- Left bearing block of a print head that swings up by 45 degrees. A lug on the right shares the load.
- Datum: axis of the 12 mm hinge pin, which must not turn in this block.
- Carriage plate: upright, its front face 23 mm behind the axis.
- The head's arm swings 1 mm to the right of the block. If the head is knocked sideways, the block should catch the arm well forward of the pin.
- With the head down, a roof lies 42 above the axis and a flat-topped slide 58 below it. Both turn with the head. Further than 105 in front of the axis the slide is taller, up to 38 below it.
- Pin load up to 1.2 kN over both supports.
- Indoor; 100 yearly.

Half of 1.2 kN on a 12 mm pin in a 22 mm block is 2.3 MPa, so 6061 needs no bush here. The bore is 0.02 under size and grips the pin; the arm turns on it instead.

The block reaches 104 mm forwards beside the arm, to catch it if the head is knocked. That nose is in the slide's way. A square lower corner would stand 91 mm from the axis, measured along the slide's normal at 45 degrees, and the slide's top is at 58. I cut the chin back at 45 degrees, which leaves 2.8 mm with the head right up. The top stops at 36, 6 under the roof.

Two M6 threads, 32 apart, in the 50 mm high rear edge take screws from behind the carriage plate. The profile is milled in one clamping, then the edge is drilled.

Without these two holes nothing holds the block to the plate. They lie 16 above and 16 below the axis, in the middle of the 22 mm thickness, drilled 5 mm by 14.5 deep and tapped M6 for 12.5.

CAD program (CadQuery, mm):

```python
"""Hinge block. Steadies the head arm from the left; its chin slopes to clear the squeegees' slide."""

import cadquery as cq

BEAM_Y = 590
GUIDE_H = 30
CARRIAGE_T = 12
CARRIAGE_Y = BEAM_Y - GUIDE_H
HINGE_Y = 525
HEEL, LUG_H = CARRIAGE_Y - CARRIAGE_T - HINGE_Y, 50
HINGE_BLOCK_T, HINGE_BLOCK_NOSE, HINGE_BLOCK_TOP = 22, -104, 36
HINGE_BLOCK_CHIN = 51  # cut back at 45 degrees
PRESS = 0.02


def outline(corners, thickness):
    """A plate through the corners, centred on the YZ plane; a third number rounds that corner."""
    plate = cq.Workplane("YZ").polyline([c[:2] for c in corners]).close().extrude(thickness / 2, both=True)
    for y, z, radius in (c for c in corners if len(c) == 3):
        plate = plate.edges(cq.selectors.NearestToPointSelector((0, y, z))).fillet(radius)
    return plate


def lug(thickness, nose):
    plate = outline([(HEEL, -LUG_H / 2), (HEEL, LUG_H / 2), *nose], thickness)
    bore, lead_in = 12 - PRESS, 0.5
    plate = plate.faces("<X").workplane(origin=(0, 0, 0)).cskHole(bore, bore + 2 * lead_in, 90)
    screws = [(0, z) for z in (-16, 16)]  # from behind the carriage plate
    return (
        plate
        .faces(">Y").workplane(origin=(0, 0, 0)).pushPoints(screws).hole(5, 14.5)  # tapping drill
        .faces(">Y").workplane(origin=(0, 0, 0)).pushPoints(screws).hole(6, 12.5)  # M6 thread, drawn at its full diameter
    )


nose, top, sole = HINGE_BLOCK_NOSE, HINGE_BLOCK_TOP, -LUG_H / 2

result = lug(HINGE_BLOCK_T, [(0, top, 4), (nose, top, 3), (nose, sole + HINGE_BLOCK_CHIN, 3), (nose + HINGE_BLOCK_CHIN, sole, 4)])
```
